A gas line is closed by this nut, which pulls a tube end against a metal gasket and the mating half of a 1/4 inch face seal. Take the tip of the tube's sealing bead as datum. The tube is 8.9 mm across and has a 12.65 mm collar whose back, 4.8 mm behind the datum, takes the pull. The mating half has a 9/16-18 UNF male thread, and the nut's mouth must lie 12.7 mm ahead. The gasket needs a 12.9 mm bore to centre it. For inspection the nut slides back to uncover the bead; the way ends 22.55 mm behind the datum, at the floor of a round recess 19.2 mm across and 2.5 mm deep. The made-up joint must be testable with helium from outside. It is undone and remade in service. Yearly need: 10,000.

Turned from 316 hexagon bar, 19.05 mm across flats, and silvered inside because stainless threads gall when a joint is remade.

The rear wall is 3.1 mm thick, which makes the nut 20.6 mm long. Pushed fully back, it leaves the bead 1.95 mm clear of the mouth. To get that far, its rear end is a round collar, 18.6 mm across and 2.7 mm long, that enters the recess.

The 9.1 mm rear bore slides on the tube and catches the collar. The plain 12.9 mm bore reaches 1.7 mm past the bead, so the gasket is centred before the thread relief begins. A 2 mm hole drilled across the nut, 0.8 mm behind the bead's tip, opens on both sides and lets helium out right at the seal.

CAD program (OpenSCAD, mm):

```openscad
// Female nut. Z runs from its rear end to its mouth; in the made-up joint the tip of the sealing bead lies at z = 7.9.

$fn = 96;

BREAK = 0.3;  // chamfer on plain edges
RELIEF_OVER = 0.2;
HEAD_L = 4.8;
NUT_AF = 19.05;
NUT_L = 20.6;
NUT_BACK_BORE = 9.1;
NUT_MOUTH = 12.7;
NUT_CORNER_D = 21.7;
NUT_COLLAR_D = 18.6;
NUT_COLLAR_L = 2.7;
NUT_BEVEL = 0.9;
NUT_THREAD = 14.29;
NUT_THREAD_Z = 12.4;
NUT_CORE = 12.9;  // the plain bore reaches past the gasket and centres it
NUT_RELIEF_Z = 9.6;
TEST_HOLE_D = 2;
TEST_HOLE_Z = 7.1;
NUT_WALL = NUT_L - NUT_MOUTH - HEAD_L;

relief_d = NUT_THREAD + RELIEF_OVER;
eps = 0.01;

// The section of a turned piece, from [diameter, height] corners.
module half_section(corners) {
    polygon([for (c = corners) [c[0] / 2, c[1]]]);
}

module turned_nut() {
    rotate_extrude()
        half_section([
            [NUT_BACK_BORE + 2 * BREAK, 0],
            [NUT_COLLAR_D - 2 * BREAK, 0],
            [NUT_COLLAR_D, BREAK],
            [NUT_COLLAR_D, NUT_COLLAR_L],
            [NUT_CORNER_D, NUT_COLLAR_L + NUT_BEVEL],
            [NUT_CORNER_D, NUT_L - NUT_BEVEL],
            [NUT_COLLAR_D, NUT_L],
            [NUT_THREAD + 2 * BREAK, NUT_L],
            [NUT_THREAD, NUT_L - BREAK],
            [NUT_THREAD, NUT_THREAD_Z],
            [relief_d, NUT_THREAD_Z],
            [relief_d, NUT_RELIEF_Z],
            [NUT_CORE, NUT_RELIEF_Z],
            [NUT_CORE, NUT_WALL],
            [NUT_BACK_BORE + 2 * BREAK, NUT_WALL],
            [NUT_BACK_BORE, NUT_WALL - BREAK],
            [NUT_BACK_BORE, BREAK]
        ]);
}

difference() {
    intersection() {
        turned_nut();
        translate([0, 0, -eps])
            cylinder(r = NUT_AF / 2 / cos(30), h = NUT_L + 2 * eps, $fn = 6);
    }
    // helium leak test holes
    translate([0, 0, TEST_HOLE_Z])
        rotate([90, 0, 0])
            cylinder(d = TEST_HOLE_D, h = NUT_CORNER_D, center = true);
}
```
